Two of these arms raise the camera head of a sewer crawler through 60°, one each side, in sewage; the make is 400 a year. With the lift folded, and x forward and z up in mm from the cross-shaft that drives it, the arm fits a 13 mm shaft end with a 5 x 14 key, and its far end turns at x 235, z 33 on an 8 mm shoulder screw, 12 long, in two plastic bushes 10 across with 1 mm flanges, one from each face. Folded, it must come to rest on a bracket's flat top at z 33.75, x 74 to 85, which lies 1 mm inboard of it, and at 63° it must meet an 8 mm pin at x -18.9, z -10.6; an overload clutch limits its share of the torque to 15 N m.

The outline does nearly all the work, so the arm is laser-cut from 10 mm plate, in 304 because it works bare in sewage. It is ground to 9.8 mm: with two bush flanges on a 12 mm shoulder, that leaves at least 0.2 mm of end play.

A straight arm would pass well below the bracket's top. This one is cranked upward, so that a threaded M5 hole at x 81, z 38 can hold a stop screw whose 8.5 mm head lands at z 33.75. The rear edge is straight, 14 mm behind the shaft, and meets the pin squarely at 63°.

The bar is about 15 mm deep. At full lift the bending stays near 15 N m from the root to the crank, and over 367 mm³ that is 41 MPa. The key stands 2 mm out of the shaft, so its flank sees 2,300 N on 9 × 2 mm, about 128 MPa. An M4 thread from the top edge clamps the key.

The model, in FreeCAD:

```python
"""Upper arm. Cranked, and keyed on the cross-shaft at its origin.
It is drawn lying flat: x is forward, y is the brief's z, and z runs through the thickness."""

import math
import FreeCAD as App
import Part
from FreeCAD import Vector

UP = Vector(0, 0, 1)
DOWN = Vector(0, 0, -1)
LEFT = Vector(0, 1, 0)
KEYWAY = {4: (2.5, 1.8), 5: (3, 2.3)}  # DIN 6885: depth in the shaft, in the hub
BUSH_D = 10
LINK = (235, 33)
ARM_T = 9.8
ARM_END_R = 8
UPPER_ARM_TOP = [(-14, -12), (-14, 19), (12, 19), (70, 44), (165, 58)]  # from the rear pivot
UPPER_ARM_UNDER = [(163, 43), (74, 29), (29, 10), (29, -12)]
ARM_STOP = (81, 38)  # a screw head that lands on the bracket when the lift is down
ARM_SEAT_D = 13
ARM_KEY = (5, 14)


def tangent_point(point, turn):
    """Where a line from the point touches the eye; turn is -1 for its top, 1 for its underside."""
    angle = math.atan2(point[1] - LINK[1], point[0] - LINK[0])
    angle += turn * math.acos(ARM_END_R / math.dist(point, LINK))
    return (LINK[0] + ARM_END_R * math.cos(angle), LINK[1] + ARM_END_R * math.sin(angle))


ARM_SCREW_TOP, ARM_LEAD_IN = UPPER_ARM_TOP[1][1], 0.3

top, under = tangent_point(UPPER_ARM_TOP[-1], -1), tangent_point(UPPER_ARM_UNDER[0], 1)
flat = Part.makePolygon([Vector(x, y, 0) for x, y in [under, *UPPER_ARM_UNDER, *UPPER_ARM_TOP, top]])
eye = Part.Arc(Vector(*top, 0), Vector(LINK[0] + ARM_END_R, LINK[1], 0), Vector(*under, 0))
arm = Part.Face(Part.Wire([*flat.Edges, eye.toShape()])).extrude(UP * ARM_T)

upright = [e for e in arm.Edges
           if e.BoundBox.ZLength > ARM_T / 2 and e.CenterOfMass.x < UPPER_ARM_TOP[-1][0] + 1]
arm = arm.makeFillet(5, upright)

# The keyed seat, with a lead-in at each face
arm = arm.cut(Part.makeBox(ARM_KEY[0], ARM_SEAT_D / 2 + KEYWAY[ARM_KEY[0]][1], ARM_T,
                           Vector(-ARM_KEY[0] / 2, 0, 0)))
arm = arm.cut(Part.makeCylinder(ARM_SEAT_D / 2, ARM_T))
for z, inward in ((0, UP), (ARM_T, DOWN)):
    arm = arm.cut(Part.makeCone(ARM_SEAT_D / 2 + ARM_LEAD_IN, ARM_SEAT_D / 2, ARM_LEAD_IN,
                                Vector(0, 0, z), inward))

arm = arm.cut(Part.makeCylinder(BUSH_D / 2, ARM_T, Vector(*LINK, 0)))
arm = arm.cut(Part.makeCylinder(5 / 2, ARM_T, Vector(*ARM_STOP, 0)))
arm = arm.cut(Part.makeCylinder(4 / 2, ARM_SCREW_TOP, Vector(0, 0, ARM_T / 2), LEFT))

result = arm.removeSplitter()
Part.show(result)
```
